Behind the vessel of an electrically heated steriliser sits its switchgear. This part closes the cabinet there and lets the heat out.

Seen from the chamber's axis (x sideways, y to the rear), heights from the floor:
- It lies on two posts and a cross rail, all with their faces at y = 468. Tapping screws, 4.8 mm, go in at x = ±301.5, heights 230, 572 and 914, and at x = 0, height 999.
- The side panels' outer faces are at x = ±335.2 and end at y = 466; they have no screws at the rear, so this part must hold them in.
- A switch knob of 44 mm diameter comes through at x = −160, height 500.
- The base's flange ends at height 203; the worktop's skirt begins at 1,008.
- The switchgear runs on 400 V. An earth lead with an M6 ring comes to this part's inner face at x = −60, height 240.
- Natural draught only, no fan.
- Removed for service. 300 a year.

The draught sets the pattern of openings. Warm air leaves by itself only if cool air can enter lower down, so there are two blocks of slots, centred at 300 and 900 mm. Each has 42 slots of 60 × 5 mm, about 124 cm² open. Laser cutting makes them without a punch tool.

The sheet is 1.2 mm DC01, bent and powder coated. It stands 802 mm high, from 205 to 1,007 mm, with 2 mm to the base and 1 mm to the skirt. Both sides are folded 22 mm forward over the side panels, with 0.2 mm of play at each, which holds them in without screws of their own and stiffens the long edges.

Seven 6.5 mm holes take the 4.8 mm screws and allow for a welded frame. The knob has a 46 mm hole, 1 mm clear all round, so the panel comes off without touching the switch.

Painted sheet on screws in wide holes is no sure earth. An M6 x 16 weld stud for the earth lead, a separate piece that the program doesn't draw, must therefore go on the inner face at x = −60, height 240, before coating, with its thread masked.

CAD program (CadQuery, mm):

```python
"""Rear panel, drawn as seen from behind the cabinet.

x runs against the cabinet's x, and y runs forward from the panel's outer face; z is the height from the floor.
"""

import cadquery as cq

PANEL_T = 1.2
PANEL_TOP = 1007
PANEL_WRAP = 22
BASE_BACK = 203  # top of the rear flange
TUBE = 25
RAIL_W = 20
POST_X = 301.5
POST_OUT = POST_X + TUBE / 2
SIDE_X = POST_OUT + RAIL_W
PANEL_SCREW_Z = (230, 572, 914)
SCREW_HOLE = 6.5
TOP_SCREW_Z = 999
DIN_Z = 500
DIN = {"earth": (-220, 25, 47.7, 42, 33, 31.5), "isolator": (-160, 71.2, 85, 68, 45, 44), "breaker": (-75, 71.2, 85, 68, 45, 44),
       "contactor": (0, 45, 85, 97, 51, 68), "relay": (75, 54, 110, 103, 70, 80), "supply": (185, 40, 125, 113, 110, 100)}
VENT_SLOTS, VENT_SLOT_Z = (60, 5, 7, 6), (300, 900)  # length, width, columns, rows
SIDES = (-1, 1)


def bent_block(x, y, low, radius):
    """Block from y to the ends of the wraps, with its two bends rounded."""
    return (
        cq.Workplane("XY", origin=(0, y, low))
        .box(2 * x, PANEL_WRAP - y, PANEL_TOP - low, centered=(True, False, False))
        .edges("|Z and <Y")
        .fillet(radius)
    )


def end_panel(low):
    """Its outer face is y = 0; its edges wrap the side panels."""
    x = SIDE_X + 2 * PANEL_T + 0.2
    # bent to an inside radius of one thickness
    return bent_block(x, 0, low, 2 * PANEL_T).cut(bent_block(x - PANEL_T, PANEL_T, low, PANEL_T))


length, width, columns, rows = VENT_SLOTS
panel = (
    end_panel(BASE_BACK + 2)
    .copyWorkplane(cq.Workplane("XZ"))
    .pushPoints([(s * POST_X, z) for s in SIDES for z in PANEL_SCREW_Z] + [(0, TOP_SCREW_Z)])
    .circle(SCREW_HOLE / 2)
    .cutBlind(-PANEL_T)
    .copyWorkplane(cq.Workplane("XZ"))
    .pushPoints([(-DIN["isolator"][0], DIN_Z)])
    .circle(46 / 2)
    .cutBlind(-PANEL_T)
)
for z in VENT_SLOT_Z:
    panel = (
        panel.copyWorkplane(cq.Workplane("XZ", origin=(0, 0, z)))
        .rarray(length + 12, 3 * width, columns, rows)
        .slot2D(length, width)
        .cutBlind(-PANEL_T)
    )

result = panel
```
